Design one long half of the wall round a robot's hull; a mirrored half meets it on the lengthwise centre line. Datum: middle of the hull's length, on that centre line, at the wall's bottom edge.

- The deck on top, 158 mm up, is 700 × 520 mm with R100 corners. A floor frame fits inside the bottom edge.
- A hollow nose joins each end. Its inside is 301 wide and 87.9 high, centred on the centre line, 79.2 up. Leads and motors pass through.
- The running gear bolts to the long side with four M8 screws at X ±211, heights 17.2 and 101.2. It can bring 630 N upward, 60 mm outside the wall, at any X up to ±297.5.
- At the -X end a 34 mm round boss, axis along X, passes through the wall 180 from the centre line and 80.2 up. It takes a 700 N push.

Mud and water outside; 50 a year.

A strip of 3.04 mm 5052-H32 does this: it rolls to the R100 corners without cracking and welds to deck, floor frame and noses. The laser cuts the nose openings while the strip is flat, about 1,130 mm long, and two quarter rolls then give it its form.

Splitting the wall on the centre line puts the seams where the nose openings are. Of the 158 mm height, only about 70 mm is left to weld at each end.

The openings are exactly as high as the inside of the noses, 87.9 mm, so there is no ledge to catch leads.

The running gear's 630 N, 60 mm out, makes 38 Nm. The two rows of M8 holes, 84 mm apart, take it as a pair of 450 N forces. With the load at X 297.5, the two screws at that end see about 540 N each from this, one outward and one inward. Each also carries about 380 N of the lift itself, which makes about 660 N in all.

The boss passes through the rounded corner, where its 34 mm hole is cut along X. It can then be welded all round, square to its push.

CAD program (CadQuery, mm):

```python
"""Hull wall."""

import cadquery as cq

LINK_T = 18
SPIKE_L = 33
ROAD = dict(d=116)
ROAD_Z = SPIKE_L + LINK_T + ROAD["d"] / 2
END_Z = ROAD_Z + 72
MOUNTS = [(x, z) for x in (-211, 211) for z in (119, 203)]
PLUNGER_Y, PLUNGER_Z, PLUNGER_BOSS_D, PLUNGER_BOSS_L, PLUNGER_BOSS_X = 180, END_Z + 1, 34, 24, -353
LENGTH, CORNER = 700, 100
WIDTH = 520
END_FLAT = WIDTH / 2 - CORNER
HULL_Z = 95
DECK_Z = 262
HULL_T = 3.04
GASKET_GAP = 2
CHEEK_T = 9.53
NOSE_R = 47
DECK_T, BELLY_T = 2.28, 4.76
HULL_TOP, HULL_FLOOR = DECK_Z - DECK_T, HULL_Z + BELLY_T
RIM_Z = HULL_FLOOR + GASKET_GAP  # the wall's bottom edge, above the ground like the other heights here
NOSE_IN = END_FLAT - CHEEK_T
CLEAR = {8: 9}


def plan(inset=0):
    return cq.Sketch().rect(LENGTH - 2 * inset, WIDTH - 2 * inset).vertices().fillet(CORNER - inset)


def half_band(thickness, height):
    """The near half of a wall that runs round the plan."""
    inside = cq.Workplane("XY").placeSketch(plan(thickness)).extrude(height)
    far_half = cq.Workplane("XY").box(2 * LENGTH, WIDTH, height, centered=(True, False, False))
    return cq.Workplane("XY").placeSketch(plan()).extrude(height).cut(inside).cut(far_half)


def make_hull_wall():
    nose_opening = (
        cq.Workplane("XY")
        .box(2 * LENGTH, 2 * NOSE_IN, 2 * (NOSE_R - HULL_T))
        .translate((0, 0, END_Z - RIM_Z))
    )
    mount_holes = (
        cq.Workplane("XZ", origin=(0, -WIDTH / 2, 0))
        .pushPoints([(x, z - RIM_Z) for x, z in MOUNTS])
        .circle(CLEAR[8] / 2)
        .extrude(-HULL_T)
    )
    plunger_hole = (
        cq.Workplane("YZ", origin=(PLUNGER_BOSS_X, -PLUNGER_Y, PLUNGER_Z - RIM_Z))
        .circle(PLUNGER_BOSS_D / 2)
        .extrude(PLUNGER_BOSS_L)
    )
    return half_band(HULL_T, HULL_TOP - RIM_Z).cut(nose_opening).cut(mount_holes).cut(plunger_hole)


result = make_hull_wall()
```
